A mobile steel cabinet stands on four swivel casters under a 1.2 mm sheet floor. This part reinforces that floor above the front and rear casters of one side. Heights are from the floor's upper face, y from mid-depth, x outward from the caster line.

- Caster centres: y = ±140 mm. Each has four M6 bolts at 48 x 48 mm, which rise to 8.8 mm.
- Casters must be changeable from below alone.
- Load: up to 525 N on one wheel, at y = ±116 mm. Rims at y = ±178 mm carry the cabinet, and a 66 x 4 mm plate welded under the floor spans y = ±103 to ±177 mm.
- Room: corner posts have inner faces at y = ±174.5 mm and a 17.5 mm inside radius about x = 28, y = ±157 mm. Screw tips reach x = 38 mm. Post flanges cross at 21.2 mm.
- 2,000 a year, used dry indoors.

The floor needs bending stiffness between its front and rear rims, in little height. A channel 72 mm wide and 20 mm high gives it, and passes 1.2 mm under the post flanges. Laser cut and folded from 1.5 mm DC01, it needs no dedicated dies, and is spot welded to the floor.

With one wheel loaded, the moment is 525 x 62 x 294 / 356 = 26,900 N·mm. At the inner bolt holes the channel alone has a section modulus of about 320 mm³, so it sees 84 MPa, against a yield of at least 140 MPa.

Eight 8.7 mm holes take M6 clinch nuts, so the bolts turn from below with nothing held above. The outer holes lie at y = ±164 mm, so the web runs to ±173 mm while the flanges stop at ±157 mm. Past them the plate under the floor carries the load. These web ends are 66 mm wide, as the corners of a 72 mm web would hit the post's radius.

CAD program (FreeCAD, mm):

```python
"""Base stiffener."""

import FreeCAD as App
import Part
from FreeCAD import Vector

HALF_D = 176
CORNER_R = 19
FLAT_Y = HALF_D - CORNER_R
M6_CLINCH = 8.7
CASTER_Y = 140
BOLT_GRID = (48, 48)
BEAM_L, BEAM_W, BEAM_H, BEAM_T = 346, 72, 20, 1.5  # base stiffeners


def rounded_box(half_width, bottom, top, radius):
    """Box along Y with its two long bottom edges rounded."""
    box = Part.makeBox(2 * half_width, 2 * FLAT_Y, top - bottom, Vector(-half_width, -FLAT_Y, bottom))
    edges = [
        e for e in box.Edges
        if abs(e.CenterOfMass.z - bottom) < 1e-6 and abs(e.CenterOfMass.y) < 1e-6
    ]
    return box.makeFillet(radius, edges)


def channel(half_width, height, t):
    """Channel of folded sheet. Inside radii are t."""
    outside = rounded_box(half_width, 0, height, 2 * t)
    inside = rounded_box(half_width - t, t, height, t)
    return outside.cut(inside)


floor_w = BEAM_W - 4 * BEAM_T
floor = Part.makeBox(floor_w, BEAM_L, BEAM_T, Vector(-floor_w / 2, -BEAM_L / 2, 0))
beam = channel(BEAM_W / 2, BEAM_H, BEAM_T).fuse(floor).removeSplitter()

holes = [
    Part.makeCylinder(M6_CLINCH / 2, 3 * BEAM_T, Vector(x, caster_y + y, -BEAM_T))
    for caster_y in (-CASTER_Y, CASTER_Y)
    for x in (-BOLT_GRID[0] / 2, BOLT_GRID[0] / 2)
    for y in (-BOLT_GRID[1] / 2, BOLT_GRID[1] / 2)
]

result = beam.cut(holes)
Part.show(result)
```
